Every machine needs a permanent plate with its maker's data, 30 a year. It goes on a painted, flat, upright steel wall beside a horizontal ball screw of 32 mm diameter, whose axis runs 56 mm in front of the wall and 595 mm above the floor. A buffer ring of 63 mm diameter sits on the screw near its end. A flange closes the space 51 mm above that axis, and other equipment begins 115 mm below it. Moving parts on the screw pass 24 mm in front of the wall. The place sees dust, oil mist and wiping with solvent, and the data must stay readable for the machine's life.

Oil and solvent rule out a printed film, so the plate is aluminium 6061, which can be engraved. It is 1 mm thick and bonded flat to the wall. That leaves 23 mm to the parts that pass, and no screw heads stand in their way.

I make it 120 x 65, which fits the 166 mm of free height. The ball screw is a nuisance: seen square on, it hides a band 32 high of a plate that hangs 65 mm higher, right behind it, and its buffer ring hides nearly the full height over 30 mm at one end. To see all of such a plate from below, past the ring, one must look up at 56°, with the head almost on the floor. So mine hangs under both. Its upper edge lies 40 mm below the screw's axis, 8.5 mm clear of the ring, and its lower edge 10 mm above the other equipment, so that neither screw nor ring hides it from the front. Corners of 3 mm radius don't catch a cleaning rag. For this number a laser cuts the blank without any tool.

The model, in CadQuery:

```python
"""Rating plate, drawn where it stands on the machine.

The wall's face is y = -706, and the plate's front looks to -y. z counts up from the floor; the ball screw's axis runs along x at z = 595.
"""

import cadquery as cq

WEB_Y = (694, 706)
CHART_T = 1
RATING_PLATE_X, RATING_PLATE_Z = (3990, 4110), (490, 555)  # below the ball screw and its buffer ring

result = (
    cq.Workplane("XY", origin=(RATING_PLATE_X[0], -WEB_Y[1] - CHART_T, RATING_PLATE_Z[0]))
    .box(
        RATING_PLATE_X[1] - RATING_PLATE_X[0],
        CHART_T,
        RATING_PLATE_Z[1] - RATING_PLATE_Z[0],
        centered=False,
    )
    .edges("|Y")
    .fillet(3)
)
```
